Oil at up to 100 bar has to get from a valve block to the spring-applied brake on a gearbox, inside a machine base.

Both connections lie at one height. Origin at the centre of the valve end's sealing face.
- Valve end: faces −y.
- Brake end: sealing face at x = −642, y = +130, facing +x.
- The valve block and its stand fill the space from y = +60 upward, back to x = −47.
- Both ends are flat-face unions for 10 mm pipe. The pipe stops 1 short of the sealing face, in a brazed sleeve. The union nut is 17 long when drawn back and needs straight pipe to do so.
- It must go in sideways with both fittings in place.
- 10 a year.

With both ends at one height, the pipe can lie in a single plane, and two bends do it. It is seamless steel tube, 10 × 1.5. At 100 bar the wall sees 10 × 10 / (2 × 1.5) = 33 N/mm².

Both bends have a 30 radius, so one former serves. From the valve the pipe runs out to y = −60, turns 109° and heads straight across, passing well outside the block and its stand. A 19° bend then lines it up with the brake.

That first leg is as short as it can be: the bend takes 42 of its 59, which leaves just 17 straight for the nut. The brake end has 94 straight. The nuts go on before the sleeves are brazed, and the pipe is zinc plated last.

CAD program (CadQuery, mm):

```python
"""Brake pipe. Its origin is the pipe's end at the valve, 1 short of the sealing face."""

import math
import cadquery as cq

DRIVE_R = 300
BRAKE_PORT_X = 92
BLOCK = (140, 180, 85)
BLOCK_X = 540
BLOCK_Z = 250
STATION_PITCH = 55
BRAKE_Z = BLOCK_Z + STATION_PITCH
WORK_DEPTH = 46
PIPE_D = 10
PIPE_WALL = 1.5
PIPE_BEND = 30
PIPE_Y = 190
LONG_STUD_L = 60  # from each port to its sealing face: long, so that the unions stand clear of the valves' solenoids, and the gearbox's flange can be lowered past the pipe
SLEEVE_FLOOR = 1


def bent_tube(points, d, bore_d, radius):
    """A tube through the corner points, with its origin at the first."""
    own = [p - points[0] for p in points]
    path = cq.Workplane("XY")
    for before, corner, after in zip(own, own[1:], own[2:]):
        into, onward = (corner - before).normalized(), (after - corner).normalized()
        setback = radius * math.tan(into.getAngle(onward) / 2)
        start, end = corner - into * setback, corner + onward * setback
        path = path.lineTo(start.x, start.y).tangentArcPoint((end.x, end.y), relative=False)
    path = path.lineTo(own[-1].x, own[-1].y).wire()
    return (
        cq.Workplane(cq.Plane(origin=(0, 0, 0), normal=own[1]))
        .circle(d / 2)
        .circle(bore_d / 2)
        .sweep(path)
    )


VALVE_END = cq.Vector(BLOCK_X - WORK_DEPTH, -BLOCK[0] / 2, BRAKE_Z)
BRAKE_END = cq.Vector(BRAKE_PORT_X - DRIVE_R, 0, BRAKE_Z)


def pipe_route(run_in=100):
    start = VALVE_END - cq.Vector(0, LONG_STUD_L, 0)
    end = BRAKE_END + cq.Vector(LONG_STUD_L, 0, 0)
    out = cq.Vector(VALVE_END.x, -PIPE_Y, VALVE_END.z)
    return [
        start - cq.Vector(0, SLEEVE_FLOOR, 0),
        out,
        end + cq.Vector(run_in, 0, 0),
        end + cq.Vector(SLEEVE_FLOOR, 0, 0),
    ]


BRAKE_ROUTE = pipe_route()

result = bent_tube(BRAKE_ROUTE, PIPE_D, PIPE_D - 2 * PIPE_WALL, PIPE_BEND)
```
